- Anchors the rear end of a small air cylinder that works a shaker's lid.
- Back plate: stainless 304, 3.04 mm thick, with a slot 8.2 × 4.96 mm. Datum: the plate's outer face and the slot's centre.
- Pivot pin: 7 mm root, axis 24 mm out from the plate and 1.3 mm from the slot's centre along the cylinder, away from its rod. Its shoulder holds the cylinder's 12 mm eye 5 mm off the lug.
- Cylinder: 16 mm bore at 0.5 MPa, so up to 100 N, nearly parallel to the plate, in both directions. Its end cap is 20 mm across.
- Wet with drink and washed down.
- Quantity: 600 a year.

A flat lug standing on edge is stiff in the direction in which the cylinder pulls. I laser cut it from 4.76 mm stainless 304, the same steel as the plate, so that the two can be TIG welded and passivated together.

An 8 mm tongue drops into the plate's slot and places the lug before welding. The tongue fits either way round, but the wrong way puts the pin 2.6 mm too near the cylinder's rod, so check before tacking that the lug leans away from the rod, with its hole 1.3 mm off the slot's centre on that side. The tongue stops 0.3 mm short of the far face. Shoulders on both sides rest on the plate. The body is 16 mm wide: 100 N × 24 mm over 16 × 4.76 mm is 12 MPa in bending, and 47 MPa if the tongue alone carried it. The cylinder also twists the lug, as the eye's middle lies 5 + 6 + 2.4 = 13.4 mm to the side of the lug's own: 1340 N mm gives 14 MPa of shear in the body, or 31 MPa in the tongue alone. Together that is at most 26 MPa in the body and 72 MPa in the tongue, against a yield of about 205 MPa.

The hole is reamed to 7 mm for the pin's root, with at least 4 mm of metal round it, and the end's corners are rounded 7 mm. The lug's face clears the cylinder's end cap by 1 mm when the eye lies against the pin's shoulder.

The model, in CadQuery:

```python
"""Cylinder lug.

The plate's outer face is at y = -3.04, and the lug stands from it toward -y. The slot's centre is at x = 14, and the cylinder's rod points toward +x.
The cylinder lies beside the face at z = 0."""

import cadquery as cq

BACK_T = 3.04
LID_T = 4.76
PIVOT = (12.7, -27)
LUG_TAB = 14
PIN_ROOT = 7

tab = [(-8, -BACK_T), (-4, -BACK_T), (-4, -0.3), (4, -0.3), (4, -BACK_T), (8, -BACK_T)]
corners = [(LUG_TAB + x, y) for x, y in tab] + [(PIVOT[0] + 8, PIVOT[1] - 8), (PIVOT[0] - 8, PIVOT[1] - 8)]

result = (
    cq.Workplane("XY")
    .polyline(corners)
    .close()
    .extrude(LID_T)
    .edges("|Z")
    .edges("<Y")
    .fillet(7)
    .faces(">Z")
    .workplane(origin=(*PIVOT, LID_T))
    .hole(PIN_ROOT)
)
```
